An operator unfolds this handle, turns a locking bolt with it, then folds it back against a round body. Datum: the body's axis, angles counted so that the bolt points to 90°.

- Body: radius 25.0 mm. The handle must lie beside it when folded, centred on the bolt, with 11 mm free on each side along the axis.
- Under the body, at −90°, sits a plate: 15.5 mm to each side of the axis, from 19.7 mm below it downward. The folded handle must stay clear of it.
- Nothing beyond radius 45 when folded.
- Bolt end: square tang 8 mm wide, from radius 24.5 to 30.5, with a fixed 3 m6 pin across it at radius 27.8, 18 mm long.
- Torque to the bolt: 4 N m, with the handle unfolded by 90° and at most 100 N of hand force.
- Latch: a sleeve at −39°, shank 6.03 mm, pressed in; its 6.8 mm collar seats at radius 30.
- Easy to see, and comfortable to the hand; oil mist.
- Quantity: 1,000 a year.

Folding against a round body calls for a curved handle. I mill it from 7075-T6 flat bar as a ring sector, 5 mm thick and 17 wide, from radius 25.3 to 30.3. It clears the body by 0.3 mm and ends at −51°, 1 mm from the plate. Blue anodising makes it easy to find, and the edges are rounded to R0.5 for the hand.

Unfolded by 90°, the latch end stands 45 mm from the bolt's axis, so 4 N m takes 89 N.

An 8.1 mm slot makes the fork and leaves prongs of 4.45 mm. The pin passes the torque on as a couple: 4,000 / 12.55 = 319 N on each prong, or 24 MPa in its hole. The slot runs 9.4 mm from the hinge, so the tang stays clear as the handle swings. The nose is round about the hinge with a 2.5 mm radius and keeps its 0.3 mm from the body at any angle.

A spot face and a 6 mm hole seat the sleeve.

The part in build123d (millimetres):

```python
"""Lever. About the main axis, with its middle plane at z = 0."""

from math import cos, radians, sin, tan
from build123d import *

DRILL_POINT = 140
PIN_PLAY = 0.03
PIN_CHAMFER = 0.2
TANG_W = 8
LEVER_W = 17
LEVER_RI = 25.3
LEVER_RO = 30.3
LEVER_END_ANGLE = -51
LEVER_END_R = 1.5
LEVER_EDGE_R = 0.5
NOSE_R = (LEVER_RO - LEVER_RI) / 2  # round about the hinge: it clears the body however lever and bolt stand
FORK_W = TANG_W + 0.1
FORK_L = 9.4
HINGE_Y = LEVER_RI + NOSE_R
HINGE_D = 3  # m6, with the domed ends of DIN 7
LATCH_ANGLE = -39
SLEEVE_SEAT_D = 6  # H7
SLEEVE_SPOT_D = 8
SLEEVE_SHOULDER = 30
UP = (Align.CENTER, Align.CENTER, Align.MIN)


def polar(r, angle):
    return r * cos(radians(angle)), r * sin(radians(angle))


def radial(r, angle, z):
    """The plane that looks outward at this place; its X runs round the body."""
    return Plane((*polar(r, angle), z), x_dir=polar(1, angle + 90), z_dir=polar(1, angle))


def robot_side(x, y, z):
    """The plane that looks toward -Z at this place."""
    return Plane((x, y, z), x_dir=(1, 0, 0), z_dir=(0, 0, -1))


def half_section(points):
    """The section of a round feature, from (radius, z) corners."""
    with BuildSketch(Plane.XZ) as section:
        with BuildLine():
            Polyline(*points, close=True)
        make_face()
    return section.sketch


def point_length(d):
    return d / 2 / tan(radians(DRILL_POINT / 2))


def blind_hole(d, depth, sink_d=None, drill_d=None, drill_depth=None):
    """A hole below z = 0 with its countersink; a tapped or reamed one is drilled smaller and deeper."""
    mouth = [(sink_d / 2, 0), (d / 2, (d - sink_d) / 2)] if sink_d else [(d / 2, 0)]
    pilot = [(drill_d / 2, -depth), (drill_d / 2, -drill_depth)] if drill_d else []
    tip = (drill_depth or depth) + point_length(drill_d or d)
    with BuildPart() as hole:
        revolve(half_section([(0, 0), *mouth, (d / 2, -depth), *pilot, (0, -tip)]), Axis.Z)
    return hole.part


def lever_outline():
    """A ring sector from the round nose at the hinge to the end beyond the latch."""
    with BuildSketch() as outline:
        with BuildLine():
            end = [polar(r, LEVER_END_ANGLE) for r in (LEVER_RI, LEVER_RO)]
            ThreePointArc(end[1], (LEVER_RO, 0), (0, LEVER_RO))
            ThreePointArc((0, LEVER_RO), (-NOSE_R, HINGE_Y), (0, LEVER_RI))
            ThreePointArc((0, LEVER_RI), (LEVER_RI, 0), end[0])
            Line(end[0], end[1])
        make_face()
        fillet(outline.vertices().sort_by(Axis.Y)[:2], LEVER_END_R)
    return outline.sketch


with BuildPart() as lever:
    extrude(lever_outline(), amount=LEVER_W / 2, both=True)
    fillet(lever.edges().filter_by(Plane.XY), LEVER_EDGE_R)
    # Fork and hinge hole
    with BuildSketch(radial(0, 90, 0)):
        SlotOverall(2 * FORK_L, FORK_W)
    extrude(amount=LEVER_RO + 1, mode=Mode.SUBTRACT)
    with Locations((0, HINGE_Y, LEVER_W / 2), robot_side(0, HINGE_Y, -LEVER_W / 2)):
        CounterSinkHole((HINGE_D + PIN_PLAY) / 2, HINGE_D / 2 + PIN_CHAMFER, counter_sink_angle=90)
    # Seat of the latch sleeve
    with Locations(radial(SLEEVE_SHOULDER, LATCH_ANGLE, 0)):
        Cylinder(SLEEVE_SPOT_D / 2, 1, align=UP, mode=Mode.SUBTRACT)
        add(blind_hole(SLEEVE_SEAT_D, LEVER_RO - LEVER_RI + 1, SLEEVE_SEAT_D + 2 * PIN_CHAMFER), mode=Mode.SUBTRACT)

result = lever.part
```
